Design the inboard support for the pivot of a cart's wheel arm. The arm rocks on a pin held between this support and a second one, about 57 mm further outboard. Dimensions are from the pin's axis, seen from the side.

- It is fixed to a cross member of 40 mm square steel tube, whose underside is 63 mm above the axis and whose rear face is 50 mm ahead of it.
- The pin's 12 mm end passes through the support. Its 20 mm journal ends in a shoulder, which an M12 nut and a 24 mm washer pull against the support.
- Both supports' bores must line up after the frame is welded.
- Load: 1.1 kN upward with floor shocks, and 400 N sideways along the pin.
- Nothing may hang lower than 35 mm below the axis.
- 40 a year, painted with the frame.

Sideways load decides the thickness. 400 N acts 63 mm below the tube's lower rear corner and 50 mm behind it, so 80 mm away, which is 32 N m. Across that corner, square to the line from the pin, the plate is about 70 mm wide; at 8 mm thick that gives 43 MPa, while 4 mm would give 172 MPa next to a weld. So it is 8 mm S235, laser cut and welded to the steel tube.

The plate has a notch that fits the tube's lower rear corner: 36 mm of weld edge under the tube and 32 mm up its rear face. Two edges at right angles hold the upward load, which acts 50 mm behind the tube, better than one seam underneath.

Round the pin the plate reaches 24 mm down and aft, enough for the 24 mm washer and within the floor limit. The 12 mm bore is reamed after welding, together with the outboard plate's, so distortion does not tilt the pin. A hole laser cut at the full 12 mm would leave no metal to true, so it is cut at 11 mm, which leaves 0.5 mm all round; after welding it is opened in line with the outboard one and reamed to 12 mm. The outboard plate's designer is asked to leave as much in that hole: 24 mm for its 25 mm bore. Small countersinks on both faces lead the pin in. They are cut 13 mm across, so that 0.5 mm of chamfer is left after reaming.

The model, in CadQuery:

```python
"""Inner lug."""

import cadquery as cq

LEAD_IN = 1  # chamfer on the hole as cut; reaming leaves 0.5 of it
TUBE = 40
FRAME_CORNER = 4
PLATE_T = 8
WHEEL_D = 160
CASTOR_H = 125
LOWER_Z = CASTOR_H + PLATE_T + TUBE / 2
PIVOT_CROSS = 170
ARM_LENGTH = 240
ARM_DROP = 10
PIN_THREAD = 12
REAMING = 1  # left in the hole's diameter, to be reamed out in line with the outer lug after welding
LUG_R = 24
LUG_RISE = 32

hole = PIN_THREAD - REAMING

under, rear = LOWER_Z - TUBE / 2 - WHEEL_D / 2 + ARM_DROP, PIVOT_CROSS + TUBE / 2 - ARM_LENGTH
front, top = rear - TUBE + FRAME_CORNER, under + LUG_RISE

# corners (x, y, radius), counter-clockwise
corners = [
    (-LUG_R, -LUG_R, 20),
    (LUG_R, -LUG_R, 20),
    (LUG_R, LUG_R, 30),
    (rear + 16, top, 4),
    (rear, top, 0),
    (rear, under, 2),
    (front, under, 0),
    (front, under - 16, 10),
]

lug = (
    cq.Workplane("XY")
    .polyline([(x, y) for x, y, _ in corners])
    .close()
    .extrude(PLATE_T)
    .faces(">Z")
    .workplane(origin=(0, 0, 0))
    .hole(hole)
    .edges("%CIRCLE")
    .chamfer(LEAD_IN)
)

for x, y, radius in corners:
    if radius:
        corner = cq.selectors.NearestToPointSelector((x, y, PLATE_T / 2))
        lug = lug.edges("|Z").edges(corner).fillet(radius)

result = lug
```
